Two small vacuum tanks sit beside the frame tubes of a glass lifter, each held by two of these tabs. Datum: the tube's centre line, y toward the tank.

- Tube: 50 mm wide, corners rounded at 8 mm; the tab lies on its outer face.
- Tank: steel, its side against the tube at y = 25. The tab becomes part of the tank before the tank is coated inside and out.
- Screws: two M4 on the centre line, 20 mm apart. The tank must be able to move up against the tube before they are tightened.
- Load: half of a tank of about 3 kg with up to 1.4 kg of water, its middle about 97 mm from the screws.
- Rain and knocks; 800 a year.

It is welded to a mild steel tank and galvanised with it, so it is S235 too, laser-cut from 6 mm plate.

The tab starts at the tank's wall, y = 25, and ends at y = -15. That keeps it on the tube's flat, which ends at y = -17 where the corner begins. The two free corners are rounded at 8 mm.

Holes for M4 would usually be 4.5 mm. Here they are 5.5 mm: zinc and powder narrow them, and the tank still needs play to close up against the tube. A washer covers the gap.

The width of 36 mm leaves 5 mm outside each hole. Half the full tank, 22 N, at 97 mm gives 2.1 N m. Across both holes 25 x 6 mm of section remain, at about 14 MPa, so knocks have plenty in hand.

CAD program (build123d, mm):

```python
"""Tank tab."""

from build123d import *

TUBE = 50
TAB_SCREWS = (-10, 10)
COVER_CORNER = 8
TAB_W, TAB_L, TAB_T = 36, 40, 6
TAB_HOLE = 5.5  # leaves the screws play once the tank is coated and lies against its tube

with BuildPart() as tab:
    with BuildSketch() as outline:
        with Locations((0, TUBE / 2)):
            Rectangle(TAB_W, TAB_L, align=(Align.CENTER, Align.MAX))
        fillet(outline.vertices().group_by(Axis.Y)[0], COVER_CORNER)
        with Locations(*[(a, 0) for a in TAB_SCREWS]):
            Circle(TAB_HOLE / 2, mode=Mode.SUBTRACT)
    extrude(amount=TAB_T)

result = tab.part
```
